This is the outer half of a toy robot's left thigh; a matching inner half closes it. From the hip axis, in the leg's mid-plane, the 3 mm knee pin lies 35 mm down and 4 mm back and reaches 15 mm outward. A 4 mm hip rod also ends 15 mm outward, with a push-on clip 8.6 mm across. Two 1.5 mm steel bars carry the robot and swing in the mid-plane, their upper eyes 12 mm before and behind the hip; those eyes must wait in place until pointed rods are pushed through. A spring pulls down with 8 N at 14.3 mm forward, 19 mm down. A trim cap has 2.9 mm pegs 8 mm forward, 7 mm down, and 7.5 mm forward, 4.7 mm up. The thigh stands on the shin, whose top is level with the knee pin; round that pin the shin has a knuckle 12.4 mm across that reaches 8.8 mm outward, and beyond it a 16.2 mm pocket for the thigh's end of the joint. The knee bends 5°. The leg may be pulled outward with 90 N. Output is 100,000 a year.

The bars carry the robot, so this piece is a cover that also holds pins, a spring and the leg's clip. A moulded ABS half shell with 2 mm walls, parted in the leg's mid-plane, puts all of that on one pull.

- The knee pin sits in a blind 3.05 mm hole in a barrel, so it can't work outward.
- The hip rod passes a 4.2 mm hole, and its clip bears on a floor 13.1 mm out. A 90 N pull gives 90 / 44 = 2 MPa there.
- Thin wings beside the hip boss reach between the bars' eyes and behind them, and keep them where the rods' points can enter.
- The spring's peg is 2.5 mm thick at its tip. Alone, it and the 4 mm boss that it stands on would bend with about 8 × 11 / 6.3 = 14 MPa at the shell; it runs 4.4 mm past the parting so the inner half can hold its end.
- Behind the knee the lower edge is cut back by 5° for the bend.
- Two bosses take screws from the inner side, which keeps the outside clean.

The model, in build123d:

```python
"""Left outer thigh. The origin lies on the floor in the leg's mid-plane, 110 below the hip axis; x runs outward, y back and z up."""

import functools
import math
from bisect import bisect
from itertools import accumulate
from build123d import *

WALL = 2.0
THIN = 1.6
GAP = 0.15
PLAY = 0.2
SEAT, LEAD_IN = 0.05, 0.3  # play of a pin that lies captive between two blind holes; chamfer at the mouth of a bore
DRAFT = 0.7
SKIN_DRAFT = 1.2
PIN_DRAFT = 0.5
RECESS = 0.7
PEG_D = 3.0
PEG_PLAY = 0.1
FAR = 80  # reach of a cutter that runs out of the piece
SCREW_LENGTH = 8
PILOT = 2.0
CLEAR = 2.9
BOSS = 5.2
WELL = 5.6
WELL_BOSS = 8.2
PIN_D = 3
LEG_X = 46
KNEE_Y = 4
KNEE_Z = 75
HIP_Z = 110
BAR_Y = 12  # two bars, this far before and behind hip and ankle, keep each foot level and carry the trunk
STRIDE, KNEE_FLEX = 10, 5
KNEE_PIN = 30
PIVOT_BOSS = 6.4
BARREL_R, BARREL_X, KNUCKLE_R, BARREL_DISH = 7.8, (9, 18.5), 6.2, (5.2, 0.4)
BAR_THICK = 1.5
BAR_SLOT, BAR_WINGS = (67, 85), (5.6, 8.3)  # the rear bar's way through the knee's seam, from and to; reach of the wings between and behind the upper eyes
SPRING_Y, SPRING_ZS, SPRING_PEG, SPRING_ROOM = -14.3, (60, 91), 2.6, 2.4  # its pegs in shin and thigh
THIGH = ((KNEE_Z, -20, 13, 14, 14, 3.2), (85, -20.5, 15, 15, 15.5, 3), (98, -20.5, 17.5, 16, 17, 2.5), (110, -19.5, 19.5, 16, 16.3, 2.2),
         (120, -16.5, 16.5, 13, 12, 2.1), (126.5, -10.5, 10.5, 8, 6.5, 2.1), (129.5, -4, 4, 3, 2.5, 2))
TONGUE_X, TONGUE_Y, TONGUE_Z = 10, -18.6, 78.8  # the narrow foot of the thigh, which stands on the shin
HUB_R = 17.2
HUB_X = 19.7
THIGH_SCREWS = ((0, 122.2), (0.5, 88))
CRANK_SCREWS, WIRE_HOLE, WIRE_HOLE_D = ((7.3, 7.3), (-7.3, 7.3)), (0, -9.7), 8  # from the hip axis; a two-way JST PH plug passes the hole
HIP_CLIP, HIP_CLIP_X = (8.6, 0.4), 13.1  # push-on washer under the cap: outside, thickness; the floor that it bears on
THIGH_CAP = ((0, 120.5), (-8, 118.5), (-14, 112), (-16.3, 104), (-14, 98.5), (-4, 97.5), (6, 99), (9, 105), (6, 114.5))
CAP_PEGS = ((-8, 103), (-7.5, 114.7))
ROD_D = 4
HIP_BOSS = 7.4
BAR_ROD_D = 5


def slope(angle):
    return math.tan(math.radians(angle))


def polar(radius, angle, centre=(0, 0)):
    return centre[0] + radius * math.cos(math.radians(angle)), centre[1] + radius * math.sin(math.radians(angle))


def point(axis, a, b, along):
    """A point of a sketch that lies across that axis: (y, z) for X, (x, z) for Y, (x, y) for Z."""
    return Vector({"X": (along, a, b), "Y": (a, along, b), "Z": (a, b, along)}[axis])


def across(axis, along=0.0):
    return Plane(point(axis, 0, 0, along), z_dir=point(axis, 0, 0, 1))


def oblong(a0, a1, b0, b1, radius=0):
    (a0, a1), (b0, b1) = sorted((a0, a1)), sorted((b0, b1))
    return (a0, b0, radius), (a1, b0, radius), (a1, b1, radius), (a0, b1, radius)


def outline(axis, points, along, grow=0.0, corners=None):
    """A closed wire, set out by grow. A point's third number rounds its corner; with corners, the wire is a curve that is sharp only at those points."""
    spots = [Vector(p[0], p[1]) for p in points]
    hand = math.copysign(1, sum(p.cross(q).Z for p, q in zip(spots, spots[1:] + spots[:1])))
    ways = [(q - p).normalized() for p, q in zip(spots, spots[1:] + spots[:1])]
    normals = [Vector(w.Y, -w.X) * hand for w in ways]
    spots = [p + (m + n) * (grow / (1 + m.dot(n))) for p, m, n in zip(spots, normals[-1:] + normals, normals)]
    place = lambda p: point(axis, p.X, p.Y, along)
    if corners is not None:
        sharp = [k for k, p in enumerate(points) if (abs(p[0]), p[1]) in corners]
        if not sharp:
            return Wire([Edge.make_spline([place(p) for p in spots], periodic=True)])
        runs = [[place(p) for p in (spots * 2)[i : j + 1]] for i, j in zip(sharp, [*sharp[1:], sharp[0] + len(spots)])]
        return Wire([Edge.make_spline(run) if len(run) > 2 else Edge.make_line(*run) for run in runs])
    turns = []
    for given, p, u, v in zip(points, spots, ways[-1:] + ways, ways):
        radius = max(given[2] + grow * math.copysign(1, u.cross(v).Z * hand), 0.1) if given[2:] and given[2] else 0
        half = math.radians(u.get_angle(v)) / 2
        turns.append([place(q) for q in (p - u * radius * math.tan(half), p + (v - u).normalized() * radius * (1 / math.cos(half) - 1), p + v * radius * math.tan(half))] if radius else [place(p)])
    edges = []
    for turn, following in zip(turns, turns[1:] + turns[:1]):
        edges += [Edge.make_three_point_arc(*turn)] if len(turn) > 1 else []
        edges += [Edge.make_line(turn[-1], following[0])] if (turn[-1] - following[0]).length > 1e-4 else []
    return Wire(edges)


def pad(axis, points, tip, root, draft=DRAFT, grow=0.0, corners=None):
    """An outline extruded along the axis: true at tip, and wider by its draft toward root."""
    if not draft:
        return Solid.extrude(Face(outline(axis, points, tip, grow, corners)), point(axis, 0, 0, root - tip))
    return Solid.make_loft([outline(axis, points, tip, grow, corners), outline(axis, points, root, grow + abs(root - tip) * slope(draft), corners)], ruled=True)


def posts(axis, spots, diameter, tip, root, draft=DRAFT):
    """Round bosses or cored holes: that diameter at tip, and wider by their draft toward root."""
    planes = [Plane(point(axis, *spot, tip), z_dir=point(axis, 0, 0, root - tip)) for spot in spots]
    length = abs(root - tip)
    return [Solid.make_cone(diameter / 2, diameter / 2 + length * slope(draft), length, plane) if draft else Solid.make_cylinder(diameter / 2, length, plane) for plane in planes]


def bores(axis, spots, diameter, start, end):
    return posts(axis, spots, diameter, start, end, 0)


def cored(axis, spots, diameter, mouth, end):
    """Deep holes: that diameter at the mouth, and narrower by the pin's draft toward the end."""
    return posts(axis, spots, diameter, mouth, end, -PIN_DRAFT)


def lead_ins(axis, spots, diameter, mouth, way):
    """Chamfers at the mouths of bores that run from there toward way."""
    return posts(axis, spots, diameter - 0.1, mouth + way * (LEAD_IN + 0.05), mouth - way * 0.1, 45)


def turned(profile, axis=Axis.Z):
    """A profile of (radius, height) points revolved about an axis."""
    face = Face(outline("Y", profile, 0))
    return Plane(axis.position, z_dir=axis.direction) * Solid.revolve(face, 360, Axis.Z)


def cut(*tools):
    add([solid for tool in tools for solid in (tool if isinstance(tool, list) else [tool])], mode=Mode.SUBTRACT)


def join(*tools):
    add([solid for tool in tools for solid in (tool if isinstance(tool, list) else [tool])])


def keep_half(axis, side):
    split(bisect_by=across(axis), keep=Keep.TOP if side > 0 else Keep.BOTTOM)


def depth(body, axis, spot, side):
    """Where a line along the axis through spot leaves the body on that side."""
    line = Axis(point(axis, *spot, 0), point(axis, 0, 0, side))
    return side * max(hit.dot(line.direction) for hit, _ in body.find_intersection_points(line))


def pilots(room, axis, spots, side, start, diameter=PILOT, sink=0.0):
    """Pilot holes from start, cored down to the level of the wall, or sink into it."""
    return [hole for spot in spots for hole in cored(axis, [spot], diameter, start, depth(room, axis, spot, side) + side * sink)]


def between(keys, values, key):
    i = min(max(bisect(keys, key), 1), len(keys) - 1)
    t = (key - keys[i - 1]) / (keys[i] - keys[i - 1])
    return [a + (b - a) * t for a, b in zip(values[i - 1], values[i])]


def spaced(points, count, size=2):
    run = [0, *accumulate(math.dist(a[:size], b[:size]) for a, b in zip(points, points[1:]))]
    return [between(run, points, run[-1] * k / count) for k in range(count + 1)]


@functools.cache
def faired(rows, count=240, blend=8):
    """Many rows on fair curves through the given ones, which never overshoot them."""
    steps = [math.hypot(b[0] - a[0], max(abs(v - u) for u, v in zip(a[1:5], b[1:5]))) for a, b in zip(rows, rows[1:])]
    rates = [[(v - u) / h for u, v in zip(a, b)] for a, b, h in zip(rows, rows[1:], steps)]
    slopes = [rates[0], *([2 * p * q / (p + q) if p * q > 0 else 0 for p, q in zip(a, b)] for a, b in zip(rates, rates[1:])), rates[-1]]
    starts, out = [0, *accumulate(steps)], []
    for i in range(count + 1):
        k = min(bisect(starts, starts[-1] * i / count), len(steps)) - 1
        h, t = steps[k], (starts[-1] * i / count - starts[k]) / steps[k]
        out.append([(1 + 2 * t) * (1 - t) ** 2 * a + t * (1 - t) ** 2 * h * p + t * t * (3 - 2 * t) * b + t * t * (t - 1) * h * q for a, b, p, q in zip(rows[k], rows[k + 1], slopes[k], slopes[k + 1])])
    for _ in range(3):
        past = lambda end, near: [[2 * a - b for a, b in zip(end, row)] for row in near]
        longer = past(out[0], out[blend:0:-1]) + out + past(out[-1], out[-2 : -2 - blend : -1])
        out = [[sum(column) / len(column) for column in zip(*longer[i : i + 2 * blend + 1])] for i in range(count + 1)]
    return out


def grown(rows, grow, open_start, count):
    """Evenly spaced rows of the body that lies grow outside the given one."""
    fine, lines = faired(rows), []
    for column, way in ((1, -1), (2, 1), (3, 1), (4, 1)):
        line = []
        for a, row, b in zip([fine[0], *fine], fine, [*fine[1:], fine[-1]]):
            run, rise = b[0] - a[0], b[column] - a[column]
            moved = (row[0] - way * grow * rise / math.hypot(run, rise), row[column] + way * grow * run / math.hypot(run, rise))
            line += [moved] if not line or moved[0] > line[-1][0] + 1e-4 else []
        lines.append(([p[0] for p in line], [p[1:] for p in line]))
    along = [row[0] for row in fine]
    first, last = along[0] - (abs(grow) / 2 if open_start else grow), along[-1] + grow
    places = [first + (last - first) * (s - along[0]) / (along[-1] - along[0]) for s in along]
    return spaced([[s, *(between(*line, s)[0] for line in lines), *row[5:]] for s, row in zip(places, fine)], count, 5)


def arch(n, m, count=60):
    """Half a superellipse from (-1, 0) to (1, 0), of fullness n and then m."""
    turns = [math.pi / 4 * (1 - math.cos(math.pi * k / count)) for k in range(count + 1)]
    quarter = lambda power: [(abs(math.cos(t)) ** (2 / power), math.sin(t) ** (2 / power)) for t in turns]
    return [(-u, v) for u, v in quarter(n)[:-1]] + quarter(m)[::-1]


@functools.cache
def half_body(rows, axes, side, grow=0.0, open_start=False, count=22):
    """One half of a shell's outer body, or of what lies grow outside it, with draft. axes: along the rows, across them, the pull. A skirt runs on past the parting."""
    sink, skirt, steps = 0.5, 25, 14
    first, last = rows[0][0], rows[-1][0]

    def place(s, a, b):
        lean = slope(SKIN_DRAFT) * b * (first + last - 2 * s) / (last - first)
        return Vector(*(dict(zip(axes, (s + lean, a, side * b)))[k] for k in "XYZ"))

    wires = []
    for s, a0, a1, minus, plus, *n in grown(rows, grow, open_start, count):
        mid, half, high = (a0 + a1) / 2, (a1 - a0) / 2, (plus if side > 0 else minus) + sink
        lean = slope(SKIN_DRAFT) * high
        spots = spaced([(mid + (half - lean * v) * u, high * v - sink) for u, v in arch(n[0], n[-1])], steps)
        step = sum(map(math.dist, spots, spots[1:])) / steps
        ways = [(place(s, mid + 2 * lean, way * high) - place(s, mid, 0)).normalized() * step for way in (1, -1)]
        ends = [place(s, *p) for p in (spots[-1], (a1, -skirt), (a0, -skirt), spots[0])]
        wires.append(Wire([Edge.make_spline([place(s, *p) for p in spots], ways, parameters=list(range(steps + 1)), scale=False), *map(Edge.make_line, ends, ends[1:])]))
    return Solid.make_loft(wires)


def thigh_body(side, grow=0.0):
    return half_body(THIGH, "ZYX", side, grow, open_start=True)


def screw_wells(axis, spots, side, joint=0.0, diameter=WELL, floor=THIN):
    """The wells of the half on that side, down to the floor that the screw's head bears on."""
    return posts(axis, spots, diameter, joint + side * floor, side * FAR)


def bar_slot(side):
    return pad("X", oblong(KNEE_Y, FAR / 3, *BAR_SLOT), side * (BAR_THICK / 2 + 1.5 * PLAY), -side, 0)


def spring_boss(side, z):
    return posts("X", [(SPRING_Y, z)], SPRING_PEG + (1.2 if side > 0 else 2.4), side * SPRING_ROOM, side * FAR / 2)


def spring_peg(side, z):
    """An outer half carries the peg for the knee spring's hook, and the inner half a socket that holds its end."""
    spot, end = [(SPRING_Y, z)], -SPRING_ROOM - WALL
    if side > 0:
        join(posts("X", spot, SPRING_PEG - 0.1, end, SPRING_ROOM + 1))
    else:
        cut(cored("X", spot, SPRING_PEG + PEG_PLAY, -SPRING_ROOM, end - 5), lead_ins("X", spot, SPRING_PEG + PEG_PLAY, -SPRING_ROOM, -1))


def rod_slots(centre=(0, 0)):
    """The slots round the hip axis in which the bars' rods stand; their ends stop the stride."""
    swing = STRIDE - math.degrees(PLAY / 2 / BAR_Y)
    with BuildSketch() as slots:
        for way in (0, 180):
            SlotArc(Edge.make_three_point_arc(*(polar(BAR_Y, way + k * swing, centre) for k in (-1, 0, 1))), BAR_ROD_D + PLAY)
    return slots.sketch


def thigh_step(side, inset=0.0):
    """What is taken off the side and the front of the thigh's foot."""
    return [pad("X", oblong(-FAR / 2, FAR / 2, KNEE_Z - 10, TONGUE_Z + inset), side * (TONGUE_X - inset), side * FAR / 2),
            pad("X", oblong(-FAR / 2, TONGUE_Y + inset, KNEE_Z - 9, TONGUE_Z + inset - 0.2), -side * 2, side * FAR / 3)]


def knee_barrel(side, inset=0.0):
    (near, end), (dish, deep) = BARREL_X, BARREL_DISH
    face = ((dish, end), (dish - deep, end - deep), (0, end - deep)) if not inset else ((0, end - deep - inset),)
    return turned(((0, near - inset), (BARREL_R - inset, near - inset), (BARREL_R - 0.2 - inset, face[0][1], 0.9 if not inset else 0.3), *face), Axis((0, KNEE_Y, KNEE_Z), (side, 0, 0)))


def knuckle_room(side):
    """Room for the shin's knuckle. Behind the knee the thigh ends KNEE_FLEX above the shin, which stops it."""
    behind = ((KNEE_Y, KNEE_Z), polar(FAR / 4, KNEE_FLEX, (KNEE_Y, KNEE_Z)), (KNEE_Y + FAR / 4, KNEE_Z - 10), (KNEE_Y, KNEE_Z - 10))
    return [*posts("X", [(KNEE_Y, KNEE_Z)], 2 * KNUCKLE_R + 0.5, side * BARREL_X[0], -side), pad("X", behind, -side, side * BARREL_X[0], DRAFT)]


def hip_drum(inset=0.0):
    return posts("X", [(0, HIP_Z)], 2 * (HUB_R - inset), HUB_X - LEG_X + inset, 1 if inset else 0, SKIN_DRAFT)


def cap_outline(grow=0.0, draft=0):
    return pad("X", THIGH_CAP, 4, FAR / 3, draft, grow, corners=())


def thigh_half(side):
    """side: 1 for the outer half of the left leg, -1 for its inner half, whose drum enters the pelvis."""
    knee, hip, far = [(KNEE_Y, KNEE_Z)], [(0, HIP_Z)], side * FAR
    crank_screws, wire_hole = [(y, HIP_Z + z) for y, z in CRANK_SCREWS], [(WIRE_HOLE[0], HIP_Z + WIRE_HOLE[1])]
    drum_end, clip_room, bar_face = HUB_X - LEG_X, HIP_CLIP[0] + 3 * PLAY, BAR_THICK / 2 + 1.5 * PLAY
    wings = lambda reach, tip, root: pad("X", oblong(-reach, reach, HIP_Z - THIN / 2, HIP_Z + THIN / 2), tip, root, 0.5)
    with BuildPart() as room:
        add(thigh_body(side, -WALL))
        cut(thigh_step(side, THIN))
        add(knee_barrel(side, THIN))
        if side < 0:
            join(hip_drum(WALL))
            cut(posts("X", crank_screws, BOSS, drum_end + SCREW_LENGTH - 1, far / 2), posts("X", hip, HIP_BOSS, drum_end + 6, far / 2))
        else:
            # The wings keep the bars' upper eyes before the points of their rods
            cut(posts("X", hip, HIP_BOSS, 0, far / 2), wings(BAR_WINGS[1], bar_face, far / 2), posts("X", hip, clip_room + 2 * THIN, HIP_CLIP_X - WALL, far / 2))
        cut(posts("X", knee, PIVOT_BOSS - 0.6, side * BARREL_X[0], far / 2))
        cut(posts("X", THIGH_SCREWS, BOSS if side > 0 else WELL_BOSS, 0, far / 2), spring_boss(side, SPRING_ZS[1]))
    with BuildPart() as part:
        add(thigh_body(side))
        keep_half("X", side)
        cut(thigh_step(side))
        add(knee_barrel(side))
        if side < 0:
            join(hip_drum())
        cut(room.part)
        cut(knuckle_room(side), bar_slot(side))
        cut(posts("X", knee, PIN_D + SEAT, side * (KNEE_PIN / 2 + 0.3), 0, PIN_DRAFT), lead_ins("X", knee, PIN_D + PLAY, side * BARREL_X[0], side))
        spring_peg(side, SPRING_ZS[1])
        if side > 0:
            cut(cap_outline(GAP, DRAFT).cut(thigh_body(side, -RECESS)))
            join(wings(BAR_WINGS[0], -bar_face, WALL), posts("X", hip, HIP_BOSS - 0.1, -bar_face, WALL))
            cut(posts("X", hip, ROD_D + PLAY, HIP_CLIP_X + 0.1, -WALL, PIN_DRAFT), lead_ins("X", hip, ROD_D + 2 * PLAY, -bar_face, 1), posts("X", hip, clip_room, HIP_CLIP_X, far / 2))
            cut(bores("X", CAP_PEGS, PEG_D + PEG_PLAY, 4, far), pilots(thigh_body(side, -WALL), "X", THIGH_SCREWS, side, 0))
        else:
            cut(screw_wells("X", THIGH_SCREWS, side), bores("X", THIGH_SCREWS, CLEAR, 1, far / 8), posts("X", hip, ROD_D + PLAY, drum_end, 0, PIN_DRAFT), cored("X", crank_screws, PILOT, drum_end, drum_end + SCREW_LENGTH))
            cut(bores("X", wire_hole, WIRE_HOLE_D, drum_end + 2 * WALL, far))
            extrude(Plane.YZ.offset(drum_end) * rod_slots((0, HIP_Z)), WALL + 0.5, mode=Mode.SUBTRACT)
    return part.part


@functools.cache
def make_left_outer_thigh():
    return thigh_half(1)


result = make_left_outer_thigh()
```
